The owner of the pool cleaner undoes this nut by hand to reach the valve. It carries the hose swivel on its top. From its lower end, z = 0, sizes across in mm:

- Pipe: O-ring 38 x 2.5 at z 2.8, in a groove 38.1 across its bottom, between lands of 41.6; male thread, right hand, pitch 3, pitch diameter 39.9, z 6 to 16.5; end face at z 20.5.
- On that face lies a split ring, 37.8 across and 3 thick. The nut must centre it, keep it shut and clamp it.
- An inner pipe of 29 passes through, with water round it.
- A plastic bearing bush, 43.5 at its foot and 44.2 at its top, stands from z 26 to 45.3.
- An ABS cap with a socket of 49.1, 11 deep, is joined to the nut for good from z 34 up.

The hose pulls with 100 N. The shop has no unscrewing cores. The nut is in chlorinated water and sun.

The cap is ABS and stays on for good, so the nut is ABS too and the two are solvent-cemented. Plain ABS turns brittle in the sun, so the grade is UV-stabilised. A boss 49 mm across and 11 mm long gives about 1,690 mm² of joint: 100 N shears it at 0.06 MPa.

A 2.5 mm web at z 23.5 divides the nut. Below, it clamps the split ring; above, it seats the bush. The mould's two pins meet there. The thread is chased afterwards in the plain bore, three and a half turns, with a 4 mm relief for the tool.

Behind the relief a 45° cone lifts the split ring to the middle as the nut comes down. The 38.3 mm bore beyond leaves it too little room to spring open.

The mouth is 42.1 mm and squeezes the O-ring by 20%; that drag also keeps the nut from working loose. Twelve ribs on a cone give a wet hand its grip.

The model, in CadQuery:

```python
"""Hand nut. Its web clamps the locator, a split ring, on the outer pipe, and its bore keeps the locator shut.

The solid's lower end is at z = 0. Stations, and names that end in _S, are counted along the cleaner's tube, where that end is at 322.5.
"""

import math
import cadquery as cq

DRAFT = 1
PIPE_TOP_S = 343
NUT_S = 322.5
CAP_S = 356.5
PIPE_THREAD = (19.95, 328.5, 339)
PITCH, ENGAGE, FLANK_ANGLE, BACKLASH, TIP_PLAY = 3, 1.5, 30, 0.3, 0.25
RELIEF_L = 4  # groove behind each female thread
BORE_DRAFT = 0.6
PIPE_TOP_BORE_R = 17
NUT_MOUTH_R = 21.05
GRIP_RIBS = 12
NUT_R, NUT_TIP_R, NUT_BAND = 26.5, 23, 4
NUT_WEB_T = 2.5
NUT_BORE_R = 21.85
NUT_BOSS_R = 24.5
NUT_BOSS_L = 11
LOCATOR_T = 3
LOCATOR_LEAD_IN = 2  # 45 degree cone behind the hand nut's relief, which lifts the locator back to the middle
THREAD_EXIT = 0.8  # chamfer on that relief's other wall, so that the thread ends without a feather edge
BUSH_S = PIPE_TOP_S + LOCATOR_T + NUT_WEB_T


def lean(length, angle=DRAFT):
    """What a drafted wall gives way over that length."""
    return length * math.tan(math.radians(angle))


def turned(corners):
    """A half section, closed along the axis and revolved; a corner with a third number is rounded by it."""
    points = [(0, corners[0][1]), *[c[:2] for c in corners], (0, corners[-1][1])]
    section = cq.Sketch().polygon([*points, points[0]])
    for corner in corners:
        if len(corner) == 3:
            x, z, radius = corner
            section = section.reset().vertices(cq.selectors.NearestToPointSelector((x, z, 0))).fillet(radius)
    return cq.Workplane("XZ").placeSketch(section.reset()).revolve(360, (0, 0, 0), (0, 1, 0))


def root_r(thread):
    """The core of a male thread."""
    return thread[0] - ENGAGE / 2 - TIP_PLAY


def major_r(thread):
    """The bottom of a female thread's groove."""
    return thread[0] + ENGAGE / 2 + TIP_PLAY


def nut_bore_r(thread, station):
    """The drafted bore in which a female thread is cut."""
    return thread[0] - ENGAGE / 2 + lean(thread[2] - station, BORE_DRAFT)


def make_turns(thread, station, width, tip):
    """Turns of a thread's section, of that width on the pitch radius, for a piece whose origin is at that station."""
    r, first, last = thread
    half = [(x, width / 2 - lean(x - r, FLANK_ANGLE)) for x in (root_r(thread) - 0.1, tip)]
    turn = (
        cq.Workplane("XZ")
        .polyline(half + [(x, -h) for x, h in reversed(half)])
        .close()
        .sweep(cq.Wire.makeHelix(PITCH, PITCH, r), isFrenet=True)
        .val()
    )
    return [turn.moved(cq.Location((0, 0, first - station + k * PITCH), (0, 0, 1), 90))
            for k in range(-1, round((last - first) / PITCH + 0.1) + 1)]


def make_female_groove(thread, station):
    r, first, last = thread
    turns = make_turns(thread, station, (PITCH + BACKLASH) / 2, major_r(thread))
    limits = turned([(r + PITCH, first - station - 2), (r + PITCH, last - station + 1)])
    return cq.Workplane(obj=turns[0].fuse(*turns[1:])).intersect(limits)


def relief(thread):
    """Radius and stations of the groove that the threading tool runs out into."""
    return major_r(thread) + 0.05, thread[2], thread[2] + RELIEF_L


def make_relief(thread, station, lead_in):
    r, low, high = relief(thread)
    return turned([(r - lead_in, low - THREAD_EXIT - station), (r, low - station), (r, high - station),
                   (r - lead_in, high + lead_in - station)])


def make_grip_rib(low, high):
    """A rib on a cone, between two sections: (z, radius of its crest, width)."""
    def section(r, w):
        return [(r - 2.2, -w / 2 - 0.6), (r, -w / 2), (r, w / 2), (r - 2.2, w / 2 + 0.6)]

    return (
        cq.Workplane("XY", origin=(0, 0, low[0]))
        .polyline(section(*low[1:]))
        .close()
        .workplane(offset=high[0] - low[0])
        .polyline(section(*high[1:]))
        .close()
        .loft(ruled=True)
    )


NUT_L, NUT_MOUTH_L, NUT_WEB_Z = CAP_S - NUT_S, PIPE_THREAD[1] - NUT_S, PIPE_TOP_S + LOCATOR_T - NUT_S
NUT_BORE = [(NUT_MOUTH_R + 0.5, 0), (NUT_MOUTH_R + 0.04, 1.2), (NUT_MOUTH_R - 0.04, NUT_MOUTH_L), (nut_bore_r(PIPE_THREAD, PIPE_THREAD[1]), NUT_MOUTH_L + 0.6),
            (nut_bore_r(PIPE_THREAD, NUT_S + NUT_WEB_Z), NUT_WEB_Z), (PIPE_TOP_BORE_R + 0.3, NUT_WEB_Z), (PIPE_TOP_BORE_R + 0.2, BUSH_S - NUT_S),
            (NUT_BORE_R, BUSH_S - NUT_S, 0.4), (NUT_BORE_R + 0.35, NUT_L + NUT_BOSS_L)]


def make_hand_nut_blank():
    band, top = NUT_L - NUT_BAND, NUT_BOSS_R - lean(NUT_BOSS_L)
    nut = turned([(NUT_TIP_R, 0, 0.6), (NUT_TIP_R + 0.9, 7), (NUT_R - 1.6, band), (NUT_R, band, 0.5), (NUT_R, NUT_L), (NUT_BOSS_R, NUT_L),
                  (top, NUT_L + NUT_BOSS_L, 0.5)])
    rib = make_grip_rib((5, NUT_TIP_R + 0.4, 4.5), (band + 1, NUT_R - 0.5, 6))
    for k in range(GRIP_RIBS):
        nut = nut.union(rib.rotate((0, 0, 0), (0, 0, 1), k * 360 / GRIP_RIBS))
    return nut.cut(turned(NUT_BORE))


result = (
    make_hand_nut_blank()
    .cut(make_relief(PIPE_THREAD, NUT_S, LOCATOR_LEAD_IN))
    .cut(make_female_groove(PIPE_THREAD, NUT_S))
)
```
